Nine flat blades of a fan wheel stand on a driven disc. This part ties their free front edges together and leaves an eye through which the air comes in. All positions are from the wheel's axis.

- Blades: steel, 66 mm long, 1.5 mm thick. The first has its middle at x = 86, y = -74 and lies along y; the rest follow every 40 degrees. Their ends lie at radii of about 95 and 138 mm.
- Each blade has a tab 20 mm long, standing 1.5 mm forward.
- A fixed inlet ring, 180 mm outside, reaches through the eye. It must not be touched, yet the gap should leak little.
- Speed 2,750 rpm. Each blade pulls outward on this part with 168 N.
- The wheel is fitted through a 286 mm opening.
- It runs in room air at 10 to 35 C, and 800 are needed a year.

Between the inlet ring at a radius of 90 mm and the blades' inner ends at about 95 mm there is little choice for the eye. At 186 mm across it clears the ring by 3 mm and still covers the blades along their whole length. Outside, 280 mm covers the blades' tips and passes the 286 mm opening.

What is left is a flat ring 47 mm wide. It is laser cut from 1.5 mm DC01, the same height as the tabs, so these end flush with its front and are welded there. The nine slots measure 1.7 x 20.2 mm and hold the blades at their angle meanwhile.

The ring is weakest across a slot, where 32 x 1.5 = 48 mm² remain. The blades stretch it with 9 x 168 / 2π = 241 N, or 5 MPa. Its own spin adds about 7,850 x 40.3² x 47/32 = 19 MPa. Together that is low for mild steel.

Zinc plating follows the welding, so the joints are covered too.

CAD program (CadQuery, mm):

```python
"""Wheel shroud."""

import cadquery as cq

STOUT = 1.5  # thickness of this ring and of the blades
CLOSE_FIT = 0.2
WHEEL_D = 280
WHEEL_EYE = 186
BLADES = 9
BLADE_TAB = 20
BLADE_AT = (86, -74)  # middle of a flat blade that leans backward
BLADE_PLACES = [
    cq.Location(cq.Vector(0, 0, 0), cq.Vector(0, 0, 1), n * 360 / BLADES)
    * cq.Location(cq.Vector(*BLADE_AT))
    for n in range(BLADES)
]

bore = WHEEL_EYE
t = STOUT

side = (
    cq.Workplane("XY")
    .circle(WHEEL_D / 2)
    .circle(bore / 2)
    .pushPoints(BLADE_PLACES)
    .rect(STOUT + CLOSE_FIT, BLADE_TAB + CLOSE_FIT)
    .extrude(t)
)

result = side
```
